- Top plate of a small robot car; carries an arm, boards and a cover. 300 a year, indoors.
- Datum: plate centre, x rearward, y across, in mm.
- M3 standoffs at (±99, ±51) and (0, ±57).
- Tyres 66 across rise past it at x ±58, inner faces at y ±54.5.
- Arm: four M3 screws, 36 square round x -87, tipping with 0.13 N m. Its servo hangs through (x -104 to -81, y ±6.1); leads drop at x -72.5 to -66.5, y ±6.
- Boards' M3 holes: 37 square round x 4.5; 42 x 56 round x 52.
- Cover walls, 3 thick, y ±36.5: hooks enter at x -7 to 14 and 71 to 92, a finger at 32 to 65. All slide 13 ahead; a barb seats at 19 to 24.
- Switch cut-out 19.2 x 12.9 at x 96.
- Leads rise at y ±27, x -13 to 18; a plug needs 12 x 10 at (15, 27).
- Users add M3 sensors round the edges.

Every interface is a hole or an edge in one plane, so the deck is laser-cut from 3 mm acrylic. At 300 a year no tool pays.

Between the wheels it narrows to 102 mm, which leaves 3.5 mm to each tyre. The middle standoffs lie outside this waist, so a 35 mm wide wing reaches out to each.

The opening under the arm is a 41 mm square turned by 45°. It passes the servo and the leads and leaves 3.4 mm of sheet to each screw hole. Set square, the same opening would swallow all four screws.

The cover's openings are 3.2 mm wide for its 3 mm walls. The hooks' openings are 21.2 mm long, so that the hooks drop in before they slide.

Both ends spread to 149 mm and carry 3.2 mm holes and 4 mm slots for sensors. There are also an 18 x 16 mm port and a grid of nine holes.

CAD program (FreeCAD, mm):

```python
"""Upper deck."""

import math
import FreeCAD as App
import Part
from FreeCAD import Vector

SHEET = 3
PLAY = 0.2                      # a tab in its slot
FREE_D = 3.2
DECK_L, DECK_W, WAIST_W, RECESS_X, WING_W = 256, 149, 102, 93.5, 35
NOSE_CORNER, HORN_R = (117.5, 52), 40
SIDES = (-1, 1)
CORNERS = [(end, side) for end in SIDES for side in SIDES]
STANDOFFS = [(99 * end, WAIST_W / 2 * side) for end, side in CORNERS] + [(0, 57 * side) for side in SIDES]
END_SLOT_X = 115
END_SLOT_W = 4
COVER_X = 29
COVER_W = 76
WALL_Y = (COVER_W - SHEET) / 2
HOOKS = (-36, 42)
HOOK_NECK = 8
HOOK_SLIDE = 13
FINGER_ROOT = 15
FINGER_L = 25
BARB_L = 5.2
FINGER_TIP = FINGER_ROOT - FINGER_L
SWITCH_X, SWITCH_HOLE = 96, (19.2, 12.9)  # KCD1 rocker's panel cut-out
BRIDGE_X = 4.5
BRIDGE_PITCH = 37
BOARD_X, BOARD_L, BOARD_W, BOARD_EDGE = 52, 50, 64, 4
BOARD_HOLES = [(end * (BOARD_L / 2 - BOARD_EDGE), side * (BOARD_W / 2 - BOARD_EDGE)) for end, side in CORNERS]
BRIDGE_HOLES = [(end * BRIDGE_PITCH / 2, side * BRIDGE_PITCH / 2) for end, side in CORNERS]
PCB_SCREWS = [(BRIDGE_X + x, y) for x, y in BRIDGE_HOLES] + [(BOARD_X + x, y) for x, y in BOARD_HOLES]
LEAD_SLOT_Y, DECK_PORT_X = 27, -37
PLUG_PORT, PLUG_PORT_X = (12, 10), 15  # the battery's plug comes up here
BASE_X = -87
BASE_PITCH = 36
DIAMOND = 41
BASE_POSTS = [(end * BASE_PITCH / 2, side * BASE_PITCH / 2) for end, side in CORNERS]


def upright(shape):
    return [e for e in shape.Edges if e.BoundBox.ZLength > SHEET / 2]


def holes(points, d):
    return [Part.makeCylinder(d / 2, SHEET, Vector(x, y, 0)) for x, y in points]


def windows(points, w, h):
    return [Part.makeBox(w, h, SHEET, Vector(x - w / 2, y - h / 2, 0)) for x, y in points]


def port(at, w, h, r=1.5):
    box = windows([at], w, h)[0]
    return box.makeFillet(r, upright(box))


def slot(a, b, width):
    a, b = Vector(a[0], a[1], 0), Vector(b[0], b[1], 0)
    along = (b - a).normalize() * (width / 2)
    across = Vector(-along.y, along.x, 0)
    wire = Part.Wire([
        Part.LineSegment(a - across, b - across).toShape(),
        Part.Arc(b - across, b + along, b + across).toShape(),
        Part.LineSegment(b + across, a + across).toShape(),
        Part.Arc(a + across, a - along, a - across).toShape(),
    ])
    return Part.Face(wire).extrude(Vector(0, 0, SHEET))


def horn(a, b):
    """An arc of HORN_R from a to b that bulges to the right."""
    a, b = Vector(a[0], a[1], 0), Vector(b[0], b[1], 0)
    chord = b - a
    sagitta = HORN_R - math.sqrt(HORN_R ** 2 - (chord.Length / 2) ** 2)
    middle = (a + b) * 0.5 + Vector(chord.y, -chord.x, 0).normalize() * sagitta
    return Part.Arc(a, middle, b).toShape()


def deck_blank():
    """The deck's blank: rounded ends, wheel recesses, side wings, and the slots and holes of the rims."""
    x, y = NOSE_CORNER
    points = [(RECESS_X, DECK_W / 2), (RECESS_X, WAIST_W / 2), (WING_W / 2, WAIST_W / 2), (WING_W / 2, DECK_W / 2), (0, DECK_W / 2),
              (0, -DECK_W / 2), (WING_W / 2, -DECK_W / 2), (WING_W / 2, -WAIST_W / 2), (RECESS_X, -WAIST_W / 2), (RECESS_X, -DECK_W / 2)]
    outline = [Part.Arc(Vector(x, -y, 0), Vector(DECK_L / 2, 0, 0), Vector(x, y, 0)).toShape(),
               horn((x, y), (RECESS_X, DECK_W / 2))]
    outline += Part.makePolygon([Vector(px, py, 0) for px, py in points]).Edges
    outline.append(horn((RECESS_X, -DECK_W / 2), (x, -y)))
    half = Part.Face(Part.Wire(outline)).extrude(Vector(0, 0, SHEET))
    blank = half.fuse(half.mirror(Vector(0, 0, 0), Vector(1, 0, 0))).removeSplitter()
    blank = blank.makeFillet(1.5, [e for e in upright(blank)
                                   if abs(e.CenterOfMass.y) > DECK_W / 2 - 0.1 and abs(e.CenterOfMass.x) > 1])
    cuts = []
    for end, side in CORNERS:
        cuts.append(slot((114 * end, 38 * side), (101.5 * end, 63 * side), END_SLOT_W))
        cuts += holes([(123.5 * end, 7 * side), (122 * end, 22 * side), (115.7 * end, 46.5 * side), (109.3 * end, 58 * side), (7 * end, 70 * side)], FREE_D)
    cuts += holes(STANDOFFS, FREE_D)
    cuts += windows([(0, side * 49.5) for side in SIDES], 13.5, 4)
    cuts.append(slot((END_SLOT_X, -31), (END_SLOT_X, 31), END_SLOT_W))
    return blank.cut(cuts)


cuts = [port((BASE_X, 0), DIAMOND, DIAMOND).rotated(Vector(BASE_X, 0, 0), Vector(0, 0, 1), 45)]
cuts += holes([(BASE_X + x, y) for x, y in BASE_POSTS], FREE_D)
cuts.append(port((DECK_PORT_X, 0), 18, 16))
cuts.append(port((PLUG_PORT_X, LEAD_SLOT_Y), *PLUG_PORT))
cuts += windows([(SWITCH_X, 0)], *SWITCH_HOLE)
for side in SIDES:
    # the cover's hooks, spring finger and barb: each opening's front end and length
    for x, length in (*[(root, HOOK_NECK + HOOK_SLIDE + PLAY) for root in HOOKS],
                      (FINGER_TIP + HOOK_SLIDE, FINGER_L + HOOK_NECK + PLAY), (FINGER_TIP, BARB_L)):
        cuts += windows([(COVER_X + x + length / 2, side * WALL_Y)], length, SHEET + PLAY)
    cuts.append(slot((-13, side * LEAD_SLOT_Y), (PLUG_PORT_X + 3, side * LEAD_SLOT_Y), 5))
    cuts.append(slot((39, side * LEAD_SLOT_Y), (65, side * LEAD_SLOT_Y), END_SLOT_W))
cuts += holes(PCB_SCREWS, FREE_D)
cuts += holes([(BOARD_X + 12 * i, 12 * j) for i in (-1, 0, 1) for j in (-1, 0, 1)], FREE_D)

result = deck_blank().cut(cuts).removeSplitter()
Part.show(result)
```
